This cover closes the underside of a robot's upper body, just above a scanner whose top is 167 mm over the floor. Heights are from the floor, x from the centre, y rearward.

Above it, at 177, are the body shell's 4 mm wall and a steel plate set 8 mm in from the shell's outside. The outline is 370 wide, straight in front at y -171 and bowed behind to y 183, with corner radii of 38 and 48. The plate has M3 threads at (±85, -157), (±163, -66), (±168, 40) and (±35, 168).

Posts pass through: 13 mm round at (±125, -118), and 54 x 18 ovals at (±141, 76), turned 45 degrees to point at the scanner, whose axis is at (0, -57). Loudspeakers with 46 mm cones sound downward at (±108, -66). Cliff cameras, which look out ahead and behind, 21 degrees below level, need clear openings 56 wide, from 130 to 158 mm ahead of and behind the centre.

It carries only itself. 1,000 a year.

Between scanner and plate there are 10 mm. I make the cover 6.5 mm deep, with its underside at 170.5, which leaves the scanner 3.5 mm. It is moulded in ABS with a 2.5 mm floor; the edge slopes up to the shell.

A lip 2 mm thick stands 2.5 mm above the rim, 4.8 mm in from the outline. It fits between the shell's wall and the steel plate, 0.8 mm from the wall, and closes the seam to light. The screws centre the cover, to 0.5 mm.

Each of the eight screws sits in a recess, so no head hangs down into the scanner's view. The screw holes are 4 mm for M3, because a moulding with screws 336 mm apart varies in shrinkage.

Post openings have 0.5 mm of play all round. Five slots of 32 x 3 mm under each speaker let the sound out. All openings run vertically, along the mould's pull, so the tool needs no slides.

CAD program (CadQuery, mm):

```python
"""Under cover."""

from math import radians, tan
import cadquery as cq

SIDES = (1, -1)  # left, right; the robot drives toward -y
DRAFT = 1


def pairs(*spots):
    """Each spot and its mirror image across the centre plane."""
    return [(side * x, *rest) for x, *rest in spots for side in SIDES]


def slope(angle):
    return tan(radians(angle))


FRONT_POSTS, FRONT_POST_D = pairs((125, -118)), 13
REAR_POSTS, REAR_POST_L, REAR_POST_W, REAR_POST_TURN = pairs((141, 76)), 54, 18, 45
UNDER_Z = 170.5
FOOT_Z = 177
FOOT_PLAN = dict(half=185, widest=-3, front=-171, nose=145, front_bow=0, front_r=38, rear=183, tail=157, rear_bow=27, rear_r=48)
UNDER_WALL, UNDER_CHAMFER, LIP_IN, LIP_T, LIP_H = 2.5, 11.5, 4.8, 2, 2.5
UNDER_SCREWS = pairs((85, -157), (163, -66), (168, 40), (35, 168))
UNDER_HOLE = 4  # for M3, with room for the moulding's shrinkage
SPEAKERS = pairs((108, -66))
COVER_WAY = (56, -158, -130)


def plan(half, widest, front, nose, front_bow, front_r, rear, tail, rear_bow, rear_r, inset=0):
    """A plan of four sides with round corners; the sides are bowed, but the front is straight if its bow is 0."""
    ahead, behind = front + front_bow, rear - rear_bow
    outline = cq.Workplane("XY").moveTo(-nose, ahead)
    if front_bow:
        outline = outline.threePointArc((0, front), (nose, ahead))
    else:
        outline = outline.lineTo(nose, ahead)
    outline = (
        outline.threePointArc((half, widest), (tail, behind))
        .threePointArc((0, rear), (-tail, behind))
        .threePointArc((-half, widest), (-nose, ahead))
        .close()
    )
    face = cq.Face.makeFromWires(outline.val())
    face = face.fillet2D(front_r, face.vertices("<Y").Vertices())
    face = face.fillet2D(rear_r, face.vertices(">Y").Vertices())
    wire = face.outerWire()
    if inset:
        wire = wire.offset2D(-inset)[0]
    return cq.Wire.assembleEdges(
        [
            e if e.geomType() == "LINE" else cq.Edge.makeThreePointArc(e.startPoint(), e.positionAt(0.5), e.endPoint())
            for e in wire.Edges()
        ]
    )


def foot(z, inset):
    return plan(**FOOT_PLAN, inset=inset).moved(cq.Location(cq.Vector(0, 0, z)))


def posts(spots, z, d, height, draft=DRAFT):
    """Bosses or core pins that stand at z and narrow toward their tips."""
    cone = cq.Solid.makeCone(d / 2, d / 2 - height * slope(draft), height)
    return cq.Workplane("XY", origin=(0, 0, z)).pushPoints(spots).eachpoint(cone, useLocalCoordinates=True)


floor = UNDER_Z + UNDER_WALL
shell = cq.Solid.makeLoft([foot(UNDER_Z, UNDER_CHAMFER), foot(FOOT_Z - 1, 0.5), foot(FOOT_Z, 0.4)], True)
lip = cq.Solid.makeLoft([foot(FOOT_Z, LIP_IN), foot(FOOT_Z + LIP_H, LIP_IN + 0.4)], True)
hollow = cq.Solid.makeLoft(
    [foot(floor, UNDER_CHAMFER + 1), foot(FOOT_Z - 0.8, LIP_IN + LIP_T + 0.2), foot(FOOT_Z + LIP_H, LIP_IN + LIP_T)], True
)
cover = (
    cq.Workplane(obj=shell)
    .union(cq.Workplane(obj=lip))
    .cut(cq.Workplane(obj=hollow))
    .union(posts(UNDER_SCREWS, floor - 0.5, 13, FOOT_Z - floor + 0.5, 3 * DRAFT))
    .cut(posts(UNDER_SCREWS, UNDER_Z - 1, 8.6, FOOT_Z - UNDER_WALL - UNDER_Z + 1, 2 * DRAFT))
)

under = cq.Workplane("XY", origin=(0, 0, UNDER_Z - 1))
through = FOOT_Z - UNDER_Z + 2
cover = cover.cut(under.pushPoints(UNDER_SCREWS).circle(UNDER_HOLE / 2).extrude(through))
cover = cover.cut(under.pushPoints(FRONT_POSTS).circle(FRONT_POST_D / 2 + 0.5).extrude(through))

# The flat posts point at the lidar, so that they cast the least shadow.
for x, y in REAR_POSTS:
    turn = REAR_POST_TURN if x > 0 else 180 - REAR_POST_TURN
    cover = cover.cut(under.pushPoints([(x, y)]).slot2D(REAR_POST_L + 1, REAR_POST_W + 1, turn).extrude(through))

# grilles
slots = [(x, y + 7 * i) for x, y in SPEAKERS for i in range(-2, 3)]
cover = cover.cut(under.pushPoints(slots).slot2D(32, 3).extrude(through))

# the cliff cameras look out here
width, start, end = COVER_WAY
middle = (start + end) / 2
cover = cover.cut(
    under.pushPoints([(0, middle), (0, -middle)])  # front, rear
    .rect(width, end - start)
    .extrude(through)
    .edges("|Z")
    .fillet(3)
)

result = cover
```
